Please design the upper front skin piece for the side frames of a forging manipulator. Each frame is a box with an inner and an outer skin, and one pattern should serve both.

Datum is the lower front corner. Other panels join along the bottom edge and along an upright seam 2,290 mm back; the frame's top is 1,220 up.

- A lift cylinder's foot pin sits 1,990 back and 310 up, in a 450 mm boss on the panel's inner face. The pin's head is 400 across and 38 thick, and goes in through the skin. At relief pressure each skin takes 2,485 kN downward here.
- A tube of 279 outside and 203 bore joins the skins 200 ahead of the datum and 675 up. It is the eye for slinging the frame.
- Three 50 mm hoses pass through 750 up, at 1,130, 1,330 and 1,500 back.

Yearly need: 12.

One plate does three jobs here: it anchors the lift cylinder, forms the slinging lug and passes the hoses. I flame cut it from 38.1 mm S355.

The 404 mm opening clears the pin's head by 2 mm all round, and the plate is just thick enough for the 38 mm head to lie flush. Beside the opening 816 mm of height remains. Even if that alone carried the cylinder's force, shear would be 2,485,000 / (816 x 38.1) = 80 MPa.

The lug is part of the panel, so it needs no weld of its own to the skin. Its 230 mm radius leaves 128 mm of steel round the 203.2 mm bore, and a 250 mm hollow leads it into the front edge without a sharp corner. The hose holes are 90 mm, which gives each hose 20 mm all round. Both skins get the same holes, so one cutting program makes all of them.

CAD program (OpenSCAD, mm):

```openscad
// Head panel. It carries the lug of the lifting eye.
//
// Y counts back from the lower front corner, but Z counts up from the rail head, so that corner lies at Z = 2590. X = 0 is the middle of the plate's thickness.

$fn = 192;

eps = 0.01;

T38 = 38.1;
HEAD_D = 400;
FLOOR_Z = 150;
ROW_H = 1220;
SEAM_Y = 2290;
TOP_Z = FLOOR_Z + 3 * ROW_H;
LUG = [-200, 3265];
LUG_R = 230;
LUG_BORE = 203.2;
HOSE_HOLES = [[1130, 3340], [1330, 3340], [1500, 3340]];
HOSE_HOLE_D = 90;
LIFT_FOOT = [1990, 2900];

AXLE_HOLE = HEAD_D + 4;
HEAD_Z = FLOOR_Z + 2 * ROW_H;

function span_angle(a, b) =
    atan2(b[1] - a[1], b[0] - a[0])
    - acos((a[2] - b[2]) / norm([b[0] - a[0], b[1] - a[1]]));

// A face drawn taut, anticlockwise, round circles [u, v, radius]; radius 0 is a corner, a negative one a hollow.
module outline(corners) {
    n = len(corners);
    angles = [for (i = [0:n - 1]) span_angle(corners[i], corners[(i + 1) % n])];
    polygon([
        for (i = [0:n - 1])
            let (
                c = corners[i],
                angle = angles[(i + n - 1) % n],
                onward = angles[i],
                turn = ((onward - angle) % 360 + 360) % 360 - (c[2] < 0 ? 360 : 0),
                steps = c[2] == 0 ? 0 : ceil(abs(turn) * $fn / 360)
            )
            for (k = [0:steps])
                let (t = angle + turn * k / max(steps, 1))
                [c[0] + c[2] * cos(t), c[1] + c[2] * sin(t)]
    ]);
}

// Round holes through the plate.
module holes(d, points) {
    for (p = points)
        translate([p[0], p[1], -T38 / 2 - eps])
            cylinder(d = d, h = T38 + 2 * eps);
}

rotate([90, 0, 90])
difference() {
    linear_extrude(height = T38, center = true)
        outline([
            [0, HEAD_Z, 0],
            [SEAM_Y, HEAD_Z, 0],
            [SEAM_Y, TOP_Z, 0],
            [0, TOP_Z, 0],
            [LUG[0], LUG[1], LUG_R],
            [-250, HEAD_Z + 110, -250]
        ]);
    holes(LUG_BORE, [LUG]);
    holes(AXLE_HOLE, [LIFT_FOOT]);
    holes(HOSE_HOLE_D, HOSE_HOLES);
}
```
